The lid of a carton gripper is a flat plate with open threaded holes. Cover it, so that dust stays out and hands and hose slide off.

Datum: lid's top face z = 0, centre of the tool axis. The lid is 194 mm in x and 200 mm in y, with 28 mm corners. A round adapter, 66 mm in diameter, rises from its centre. M4 threads for fixing are at x = ±82, y = ±85, driven from above with 7 mm heads. The open threads are M4 too, at x = ±86, y = ±50 and at x = ±54.6, y = ±95; screws from below fill them to 0.3 mm under the lid's top face. Overhead, screw heads come down to z = 34.5. Two bracket plates at x = ±71 come lower: to z = 8 from y = -99 to -95, then rising in a straight line to z = 30 at y = -53. Two bosses of the vacuum ejector reach in over the lid's edge at y = -100, down to z = 20.5: one from x = -61.5 to -42.5, as far as y = -79.5, the other from x = 34 to 46, as far as y = -86. The part is slipped over the adapter before the lid goes on. It bears only knocks, indoors. We build 400 grippers a year.

The bracket plates forbid a box shape: near the edge there are only 8 mm of height. So the hood is a shallow dome, 186 x 192 mm at its foot and 20 mm high, that draws in 2.5 mm by a height of 7 and 10 mm by a height of 12. The same rounded flank lets hands and hose slide off.

A domed shell with four screw recesses would need a large mould for 400 pieces a year. Sintered PA12 needs none and is tough enough for knocks; it is dyed dark. The wall is 2.5 mm at foot and top.

At each corner a 9 mm wide notch, open upward and outward, gives the M4 head and its key room. The head bears on 3 mm of solid material, not on the thin shell. The 66.6 mm hole in the top clears the adapter by 0.3 mm all round. The foot ends at y = ±96, so the four open threads at y = ±95 show 1 mm outside it. Their screws leave a pit only 0.3 mm deep there, so the way in under the wall is no wider than the gap round the adapter.

The part in CadQuery (millimetres):

```python
"""Gripper hood."""

import math
import cadquery as cq

CLEAR = {2.5: 2.9, 3: 3.4, 4: 4.5, 5: 5.5, 6: 6.6, 8: 9, 10: 11}
ADAPTER_LENGTH = 48
ADAPTER = 66
GRIPPER = (182, 200, 24)  # length, width, corner radius
LID_OUTLINE = (194, GRIPPER[1], 28)  # it stands out from both sides of the body as a bright rim
LID_RIM = 4  # left bare round the hood

HOOD_SCREW_INSET = LID_RIM + 11
HOOD_SCREWS = [(x * (LID_OUTLINE[0] / 2 - HOOD_SCREW_INSET), y * (LID_OUTLINE[1] / 2 - HOOD_SCREW_INSET)) for x in (-1, 1) for y in (-1, 1)]
HOOD_NOTCH = (9, 3)  # round each screw's head: width, floor
HOOD_ROWS = ((0, 0), (7, 2.5), (12, 10), (16, 22), (20, 38))  # height, inset
HOOD_WALL = 2.5


def hood_outline(inset, z):
    length, width, corner = LID_OUTLINE
    inset += LID_RIM
    outline = cq.Sketch().rect(length - 2 * inset, width - 2 * inset).vertices().fillet(max(corner - inset, 14))
    return outline.reset().faces().val().outerWire().moved(cq.Location(cq.Vector(0, 0, z)))


def hood_notches(width, floor):
    """From the screws out through the four corners."""
    notches = cq.Workplane("XY", origin=(0, 0, floor))
    for x, y in HOOD_SCREWS:
        notches = notches.moveTo(x + math.copysign(width, x), y + math.copysign(width, y)).slot2D(
            2 * width * math.sqrt(2) + width, width, math.copysign(45, x * y)
        )
    return notches.extrude(ADAPTER_LENGTH)


def make_gripper_hood():
    height, (width, floor) = HOOD_ROWS[-1][0], HOOD_NOTCH
    inside = cq.Solid.makeLoft(
        [hood_outline(inset + HOOD_WALL * (1 - z / height / 2), z * (1 - HOOD_WALL / height)) for z, inset in HOOD_ROWS]
    )
    outside = cq.Solid.makeLoft([hood_outline(inset, z) for z, inset in HOOD_ROWS])
    hollow = cq.Workplane(obj=inside).cut(hood_notches(width + 2 * HOOD_WALL, -1))
    adapter_hole = cq.Workplane("XY").circle(ADAPTER / 2 + 0.3).extrude(2 * height, both=True)
    screw_holes = cq.Workplane("XY").pushPoints(HOOD_SCREWS).circle(CLEAR[4] / 2).extrude(floor + 0.5, both=True)
    return (
        cq.Workplane(obj=outside)
        .cut(hollow)
        .cut(hood_notches(width, floor))
        .cut(adapter_hole)
        .cut(screw_holes)
    )


result = make_gripper_hood()
```
